Under a trailer's overrun housing, a brake lever turns on a bolt and a handbrake shaft turns just ahead of it. Both are carried by two supports; design the left-hand one.

Datum: the bolt's axis; mm.

- Bolt: M10. It clamps a sleeve whose end bears on this part's inner face.
- Shaft: 20 diameter, 75 ahead and 27 up. It turns by hand through 55 degrees.
- Underside of the base plate that it hangs from: 87 up.
- An upright plate stands 28 behind the datum and must not be touched.
- Loads under full braking, fore and aft: about 1 kN at the bolt and 0.6 kN at the shaft.
- Exposed to road spray.
- 1,500 a year.

Two holes held at a fixed spacing below a plate call for one flat piece. I cut it by laser from 6 mm S235 and weld its top edge to the base plate.

That edge is 173 long. The bolt's load has a lever of 87 and the shaft's one of 60, so the root sees 123 N m over 29,900 mm³, about 4 MPa. Below, the plate narrows to 117, since the front corner carries nothing.

The bolt's hole is 10.4 and bears on 6 mm: 17 MPa. The shaft's hole is 20.4, at 5 MPa, so the shaft can turn in the plain plate at hand speed without a bush. The rear edge ends 22 behind the bolt, 6 clear of the upright. The lower corners are rounded, and the part is galvanised with the housing.

The part in CadQuery (millimetres):

```python
"""Lever hanger."""

import cadquery as cq

PLATE = 6
DECK_Z = 399
BACK_Y = -2218
BASE_END = BACK_Y - PLATE
LEVER = (-2246, 312)
LEVER_BOLT = 10
SHAFT = (-2321, 339)
SHAFT_D = 20
ROD_Z = 280
ROD_HOOK_H = 34

# Under the housing's base, about the overrun lever's bolt. The right-hand support has the same outline,
# and its lower edge passes 1 mm above the brake rod's hook. Below this one comes the jockey wheel's tyre:
# wound up as far as it goes while pointing ahead, it stays 4 mm clear of the lower edge.
y, z = SHAFT[0] - LEVER[0], SHAFT[1] - LEVER[1]
top = DECK_Z - LEVER[1]
low = ROD_Z + ROD_HOOK_H / 2 + 1 - LEVER[1]
rear = BASE_END - LEVER[0]

result = (
    cq.Workplane("XY")
    .polyline([(y - 20, low), (rear, low), (rear, top), (y - 76, top)])
    .close()
    .extrude(PLATE / 2, both=True)
    .edges(cq.selectors.NearestToPointSelector((y - 20, low, 0)))
    .fillet(20)
    .edges(cq.selectors.NearestToPointSelector((rear, low, 0)))
    .fillet(14)
    .faces(">Z")
    .workplane(origin=(0, 0, 0))
    .pushPoints([(y, z)])
    .hole(SHAFT_D + 0.4)
    .faces(">Z")
    .workplane(origin=(0, 0, 0))
    .hole(LEVER_BOLT + 0.4)
)
```
